A tilting plate rests on a subframe of slotted profile (40 mm grid, 8 mm slots). This piece closes the subframe at the front and at the rear: two per machine, one machine a year.

It fits between two side girders whose inner faces are 1,720 mm apart, and shares their height of 80 mm. Measured from its middle, an 80 × 80 mm spine butts against its side at 0, and 40 × 80 mm stringers at ±760 mm. These have M8 screws in their ends, on the 40 mm grid, with heads that slide into a slot and take a 5 mm key.

Under its middle, two M8 slot nuts at ±60 mm hold a guide pin 57 mm below the underside, which takes about 3 kN along the piece. On top, slot nuts at ±760 mm hold posts that carry buffers.

Every neighbour uses slots on a 40 mm grid, so a 40 × 80 mm slotted profile in 6063 gives all the fixing points along its length with no machining. It is sawn to 1,720 mm.

The spine's and stringers' screw heads sit in its side slots, where no key can reach them from the front. Eight 7 mm holes therefore go straight through the 40 mm width: four for the spine, at ±20 mm, and two for each stringer, at ±760 mm. They are drilled in a jig.

Each end has two M8 threads, 20 mm deep, cut in the profile's own core holes, for the joints to the side girders. The guide pin's 3 kN pulls on the slot nuts with 3,000 × 57/120 = 1.4 kN.

CAD program (CadQuery, mm):

```python
"""End member, drawn along z from its middle; y is up."""

import cadquery as cq

GRID, SLOT_W, SLOT_LIP, SLOT_DEPTH, SLOT_ROOM = 40, 8.2, 4.5, 12.5, 20
HALF = GRID / 2
KEY_HOLE = 7
END_THREAD = 20
RAIL_X = 900
UPRIGHT_X = 760
CROSS_L = 2 * (RAIL_X - GRID)
SIDES = (-1, 1)

HALF_ROOM = [(-SLOT_LIP, SLOT_ROOM / 2), (-7, SLOT_ROOM / 2), (-SLOT_DEPTH, 4.5)]
T_ROOM = [*HALF_ROOM, *[(x, -y) for x, y in reversed(HALF_ROOM)]]  # a slot's room, behind its lips
MOUTH = [(-SLOT_LIP, -SLOT_W / 2), (1, -SLOT_W / 2), (1, SLOT_W / 2), (-SLOT_LIP, SLOT_W / 2)]

web = [(16.5, 6.5), (11, 6.5), (4.5, 12.5), (-4.5, 12.5), (-11, 6.5), (-16.5, 6.5)]
cores = [(0, -HALF), (0, HALF)]

# A profile of 1 x 2 cells
member = cq.Workplane("XY").box(GRID, 2 * GRID, CROSS_L).edges("|Z").fillet(3)
member = member.cut(
    cq.Workplane("XY").pushPoints(cores).circle(6.8 / 2).extrude(CROSS_L / 2, both=True)
)
member = member.cut(
    cq.Workplane("XY")
    .polyline([*web, *[(-x, -y) for x, y in web]])
    .close()
    .extrude(CROSS_L / 2, both=True)
)

slot = cq.Workplane("XY").polyline([*T_ROOM, *MOUTH]).close().extrude(CROSS_L / 2, both=True)
mouths = [(s * HALF, y, 90 - 90 * s) for s in SIDES for y in (-HALF, HALF)]
mouths += [(0, s * GRID, 90 * s) for s in SIDES]
for x, y, angle in mouths:
    member = member.cut(slot.rotate((0, 0, 0), (0, 0, 1), angle).translate((x, y, 0)))

# Through a lying profile, for the end screws of those that butt against its side.
member = member.cut(
    cq.Workplane("YZ")
    .pushPoints([(y, z) for z in (-UPRIGHT_X, -HALF, HALF, UPRIGHT_X) for y in (-HALF, HALF)])
    .circle(KEY_HOLE / 2)
    .extrude(HALF, both=True)
)

# Tapped holes, drawn at the major diameter
for s in SIDES:
    member = member.cut(
        cq.Workplane("XY", origin=(0, 0, s * CROSS_L / 2))
        .pushPoints(cores)
        .circle(8 / 2)
        .extrude(-s * END_THREAD)
    )

result = member
```
